Between a toy's button and the switch on its circuit board we need a piece that passes the push inward and the light of the board's lamps outward.

Heights are along the axis from the ball's centre. The switch's 2 mm stem ends at 13.8 mm and travels 0.25 mm; its body's top is at 13.0. A silicone buffer, 3 mm across and 1.5 mm thick, rests on the stem, and your part must carry it. The drum round you has a 7.6 mm bore up to 16.1 mm, then a 3.6 mm hole to its end at 21. It is closed round you in two halves. The button's 2.6 mm pin waits at 20.9 mm and pushes in by 0.8 mm, with 3.5 N to work the switch.

With the button removed, nothing may fall out. We need 200,000 a year.

Light has to pass through, so this is clear polycarbonate, injection moulded in one piece.

A flange of 7.2 mm, 1.2 mm thick, gathers light from the lamps round the switch. It is too big for the 3.6 mm hole, so it also keeps the plunger in the drum, with 0.2 mm to spare before it touches.

The stem tapers from 3.3 to 3.1 mm for draft and ends at 20.9 mm, where the button's pin meets it. Its end has a 0.3 mm chamfer.

A recess in the foot, 2.8 mm across and 0.6 mm deep, grips the 3 mm buffer and leaves 0.9 mm of it standing out. The switch uses 0.25 mm of the stroke and the buffer gives for the other 0.55 mm. Fully pressed, the foot is still 0.9 mm above the switch's body.

The part in CadQuery (millimetres):

```python
"""Plunger. It carries the push inward and the lamps' light outward."""

import cadquery as cq

FLANGE_D = 7.2
BOARD_THICK = 1
BOARD_BACK = 10.3
BOARD_TOP = BOARD_BACK + BOARD_THICK
SWITCH_HEIGHT = 2.5
PLUNGER_D, PLUNGER_END, PLUNGER_FOOT, PLUNGER_FLANGE = 3.2, 20.9, 14.7, 1.2
BUFFER_D, BUFFER_THICK, BUFFER_GRIP = 3, 1.5, 0.2

stem = cq.Solid.makeCone(
    PLUNGER_D / 2 + 0.05,
    PLUNGER_D / 2 - 0.05,
    PLUNGER_END - PLUNGER_FOOT,
    pnt=cq.Vector(0, 0, PLUNGER_FOOT),
)
buffer = (
    cq.Workplane("XY")
    .workplane(offset=BOARD_TOP + SWITCH_HEIGHT)
    .circle((BUFFER_D - BUFFER_GRIP) / 2)
    .extrude(BUFFER_THICK)
)

plunger = (
    cq.Workplane("XY")
    .workplane(offset=PLUNGER_FOOT)
    .circle(FLANGE_D / 2)
    .extrude(PLUNGER_FLANGE)
    .union(cq.Workplane(obj=stem))
    .faces(">Z")
    .edges()
    .chamfer(0.3)
    .cut(buffer)
)

result = plunger
```
